An instrument deck stands above a spacecraft's column on eight of these, all alike; that is the yearly number too. Both neighbours are flat aluminium faces, parallel and 130 mm apart. Taking the column's axis and one of four square directions as datum, the foot is centred at 50 mm radius and 17° to one side, and the head at 98 mm radius and 33° to the same side. Half of them lean the other way. At a launch load of 10 g the 4 kg deck puts up to about 600 N along one strut.

Between the two given points lie 52 mm sideways and 130 mm upward, so the strut is 140 mm long and leans atan(52 / 130) = 22°. Because the faces are parallel, both ends get the same slanted cut in the same direction. Turned about its axis, one piece then serves both leans.

I choose tube, 10 mm outside with a 2 mm wall. Its area is 50 mm², so 600 N gives 12 MPa, low enough even where welding has softened the metal. Buckling is far off: for a pinned strut Euler's formula gives over 14 kN, so the metal yields first, at about 5 kN where welding has softened it to some 100 MPa.

The load would allow a thinner wall, but 2 mm is easier to weld by hand without burning through. The material is 6061-T6, which welds to the aluminium faces. Two saw cuts and one drilled hole make the piece, with no flattened or drilled ends. The hole is a vent: welded all round at both ends, a plain tube would shut in air, which blows through the last weld as it heats and stays trapped in space. It is 2 mm wide and passes one wall at mid-length, some 70 mm from either weld, where the metal keeps its full strength. It leaves 46 mm² there, so 600 N gives 13 MPa, and about three times that at the hole's edge, which is still low. It lies square to the lean, so either end of the strut can go up.

CAD program (build123d, mm):

```python
"""Deck strut. It is drawn along its own axis, z, with its middle at the origin; only STRUT_ENDS counts from the column's axis."""

import math
from build123d import *

SIDES = (-1, 1)


def sin(degrees):
    return math.sin(math.radians(degrees))


def cos(degrees):
    return math.cos(math.radians(degrees))


def every(count, start=0):
    """Evenly spaced azimuths. Azimuth 0 is the front (-y), and 90 is the right (+x)."""
    return [start + 360 * k / count for k in range(count)]


def polar(radius, azimuth, z=0):
    """A place at that radius and azimuth, with -y pointing outward."""
    return Rot(0, 0, azimuth) * Pos(0, -radius, z)


UPPER_Z = 638
HUB_H = 84
CAP_Z = UPPER_Z + HUB_H / 2
CAP_H = 25
TOP_Z = 835
STRUT_D, STRUT_WALL, STRUT_FOOT, STRUT_HEAD = 10, 2, (50, 17), (98, 33)  # radius and azimuth of each end
STRUT_ENDS = [(polar(STRUT_FOOT[0], a + side * STRUT_FOOT[1], CAP_Z + CAP_H).position, polar(STRUT_HEAD[0], a + side * STRUT_HEAD[1], TOP_Z).position)
              for a in every(4) for side in SIDES]
STRUT_L = (STRUT_ENDS[0][1] - STRUT_ENDS[0][0]).length
STRUT_MITRE = (STRUT_ENDS[0][1] - STRUT_ENDS[0][0]).get_angle(Vector(0, 0, 1))
STRUT_VENT = 2  # lets the air out while the ends are welded, and in space

with BuildPart() as part:
    Cylinder(STRUT_D / 2, 2 * STRUT_L)
    Hole(STRUT_D / 2 - STRUT_WALL)
    with Locations(Rot(90, 0, 0)):  # through one wall only, square to the lean
        Cylinder(STRUT_VENT / 2, STRUT_D, align=(Align.CENTER, Align.CENTER, Align.MIN), mode=Mode.SUBTRACT)
    for side in SIDES:
        split(bisect_by=Plane((0, 0, side * STRUT_L / 2), z_dir=(side * sin(STRUT_MITRE), 0, -side * cos(STRUT_MITRE))))

result = part.part
```
